- Upright strip at each side of a freezer's door opening. It joins the warm outer shell to the cold liner, carries little heat, and closes the gap against liquid foam.
- Datum, mm: outward from the chamber's side wall, and back from the shell's front face.
- Shell flange: 0.91 thick, its free edge 9 outward.
- Liner: sheet 0.76 thick, its inner face on the chamber wall, its front edge 25 back. It is pushed in from behind.
- Similar strips cross the top and bottom of the opening, which is 1,473 high at the chamber wall; they meet this one at the corners.
- The door gasket's foot bears on the flange from 14.4 outward and must find the steel uncovered.
- -25 °C on one side, 32 °C on the other; wiped with detergent and 70% ethanol.
- 6,000 a year, fitted by hand before foaming.

Heat sets the material. Across the 24 mm between flange and liner, a 2 mm PVC wall passes 0.17 x 0.002 / 0.024 x 57 = 0.8 W a metre. Carrying the 0.76 mm steel across would pass about 90 W.

The section is the same all along, so it is extruded and sawn. The ends are mitred at 45 degrees to meet the top and bottom strips.

In front, a lip laps the flange's face by 2 mm and ends 3.4 mm short of the gasket's foot. Behind the flange a barb hooks over by 0.4 mm, so the strip snaps on without screws.

The liner enters a slot 1.0 mm wide and 8 mm deep. Its mouth flares to 1.8 mm, because a 1.5 m edge has to find it all at once. The strip's inner wall runs on to 40 mm back and covers the liner's edge by 15 mm, which leaves a lap to seal.

The model, in CadQuery:

```python
"""Side breaker."""

import cadquery as cq

T = 0.91
IN_H = 1473
FRAME = 9  # from the chamber wall to the steel front flange
LINER_FRONT = 25
BREAKER_D = 40


def breaker(t):
    """A barb snaps behind the shell's flange, t thick; a slot takes the liner's edge."""
    f, y = FRAME, LINER_FRONT - 0.2
    barb = [(f - 0.2, 0), (f - 0.2, t + 0.2), (f + 0.4, t + 0.2), (f - 0.6, t + 4), (f - 1.6, t + 4), (f - 1.6, 0)]
    slot = [(0, y - 1.8), (2.8, y - 1.8), (2.8, y + 8), (1.8, y + 8), (1, y + 5), (1, y), (0, y)]
    return [(-2, -2), (f - 4, -2), (f + 2, -0.6), (f + 2, 0), *barb, (0, 0), *slot, (0, BREAKER_D), (-2, BREAKER_D)]


def mitred(length, outline):
    """One side of a frame round the door opening."""
    h, reach = length / 2, 50
    # 45 degree mitres that meet the opening's corners at x = 0
    mitres = (
        cq.Workplane("XZ")
        .polyline([(-reach, reach - h), (reach, -reach - h), (reach, h + reach), (-reach, h - reach)])
        .close()
        .extrude(reach, both=True)
    )
    return cq.Workplane("XY").polyline(outline).close().extrude(length, both=True).intersect(mitres)


def make_side_breaker():
    return mitred(IN_H, breaker(T))


result = make_side_breaker()
```
